This is the last wheel in a toy robot's gearbox. It drives a 3 mm hexagonal shaft only through a slipping clutch, so it must turn freely on the shaft itself. Datum: its lower face on the shaft's axis, z up.

- Pinion: nylon, 10 teeth, module 0.7, 20°, profile shift +0.3, axis 15.75 mm away, from z −0.5 to 4.1. Ratio 3.5:1.
- Clutch disc below: nylon, face at z −0.2, pressed up with 23 N. It has six V-shaped dogs, 1 mm high, with flanks at 35° to the face, from radius 3.5 to 5.8. The dogs' ends must stay free.
- A 7 mm collar at z 4 takes the thrust.
- Room: radius 12.75, z −0.2 to 4.3.
- 1 turn/s at 0.07 N m; the clutch slips at 0.27 N m at worst.
- Greased, indoors.
- 300,000 a year.

Pinion and clutch disc are nylon, so the wheel is acetal, which runs well against it. It is injection-moulded. With 35 teeth and a profile shift of −0.3, the centres stay at 0.7 × 45 / 2 = 15.75 mm, and the tips reach 12.67 mm, just inside the room.

At 0.27 N m a tooth carries 0.27 / 0.01225 = 22 N. The tooth is 4 mm wide and 1.12 mm thick at its root, and a load at its tip has a lever of about 1.4 mm: 6 × 22 × 1.4 / (4 × 1.12²) = 37 MPa. Acetal yields at about 65 MPa, but sharp corners at the roots could double the stress to 74 MPa, and a tooth might crack when the clutch slips at its worst. So the roots have a radius of 0.2 mm. That keeps the peak to about 1.5 × 37 = 56 MPa, and clears the pinion's tips, which stay 0.24 mm off the root.

The six pockets in the lower face are 0.8 mm deep, because the disc lies 0.2 mm lower. They are 0.3 mm longer than the dogs at each end, so that these stay free. From above, the wheel is cored to a 2.2 mm web between hub and rim, which avoids a thick disc that would sink; 1.4 mm stays over the pockets. The bore is round, 3.61 mm, and clears the hexagon's 3.46 mm corners.

The model, in CadQuery:

```python
"""Output wheel."""

import math
import cadquery as cq

LEAD_IN = 0.4  # the chamfer on pegs and posts, and the countersink of bores
WHEEL_TEETH = 35
COARSE = 0.7
SHIFT, THINNING = 0.3, 0.12  # profile shift, and backlash on each gear, in modules
OUTPUT_FACE = 4
ROOT_RADIUS = 0.2  # between flank and root: a sharp corner could crack when the clutch slips dry
HEX = 3
CLUTCH_D, CLUTCH_DOGS, CLUTCH_DOG, CLUTCH_FLANK = 12.4, 6, 1, 35  # nylon on acetal, greased like the gears: it slips at 0.15 to 0.2 N m, and at 0.27 if it runs dry
DOG_ROOM = 0.3  # at each end of a dog, in the wheel's pocket


def cos(degrees):
    return math.cos(math.radians(degrees))


def sin(degrees):
    return math.sin(math.radians(degrees))


def tan(degrees):
    return math.tan(math.radians(degrees))


def polar(radius, angle):
    return radius * cos(angle), radius * sin(angle)


def teeth(count, module, shift, height):
    """A 20 degree involute gear with a tooth on +x."""
    pitch = count * module / 2
    base, root, tip = pitch * cos(20), pitch - module * (1.25 - shift), pitch + module * (0.9 + shift)

    def involute(r):
        a = math.acos(min(base / r, 1))
        return math.degrees(math.tan(a) - a)

    def half(r):
        return math.degrees(math.pi / 2 + 2 * shift * tan(20) - THINNING) / count + involute(pitch) - involute(r)

    gear = cq.Workplane("XY")
    for k in range(count):
        turn = k * 360 / count
        up, down = ([polar(r, turn + s * half(r)) for r in (root, (base + tip) / 2, tip)] for s in (-1, 1))
        gear = gear.lineTo(*up[0]) if k else gear.moveTo(*up[0])
        gear = gear.threePointArc(up[1], up[2]).lineTo(*down[2]).threePointArc(down[1], down[0])
    return gear.close().extrude(height)


def dogs(room=0.0, z=0.0):
    """The clutch's V-shaped teeth, standing on z. room: that much longer at each end."""
    foot = 0.2 + (CLUTCH_DOG + 0.1) / tan(CLUTCH_FLANK)
    start, end = 3.5 - room, CLUTCH_D / 2 - 0.4 + room
    tooth = (
        cq.Workplane("YZ", origin=(start, 0, z))
        .polyline([(-foot, -0.1), (foot, -0.1), (0.2, CLUTCH_DOG), (-0.2, CLUTCH_DOG)])
        .close()
        .extrude(end - start)
    )
    return [tooth.rotate((0, 0, 0), (0, 0, 1), k * 360 / CLUTCH_DOGS) for k in range(CLUTCH_DOGS)]


wheel = (
    teeth(WHEEL_TEETH, COARSE, -SHIFT, OUTPUT_FACE)
    .edges("|Z")
    .filter(lambda e: math.hypot(e.Center().x, e.Center().y) < WHEEL_TEETH * COARSE / 2)  # the inner edges, two to a tooth
    .fillet(ROOT_RADIUS)
)

# cored to a web
core = (
    cq.Workplane("XZ")
    .polyline([(3.9, 2.2), (9, 2.2), (9.2, OUTPUT_FACE + 1), (3.7, OUTPUT_FACE + 1)])
    .close()
    .revolve(360, (0, 0), (0, 1))
)
wheel = wheel.cut(core)

bore = HEX / cos(30) + 0.15
wheel = wheel.faces("<Z").workplane(origin=(0, 0, 0)).cskHole(bore, bore + 2 * LEAD_IN, 90)

for dog in dogs(DOG_ROOM, -0.2):
    wheel = wheel.cut(dog)

result = wheel
```
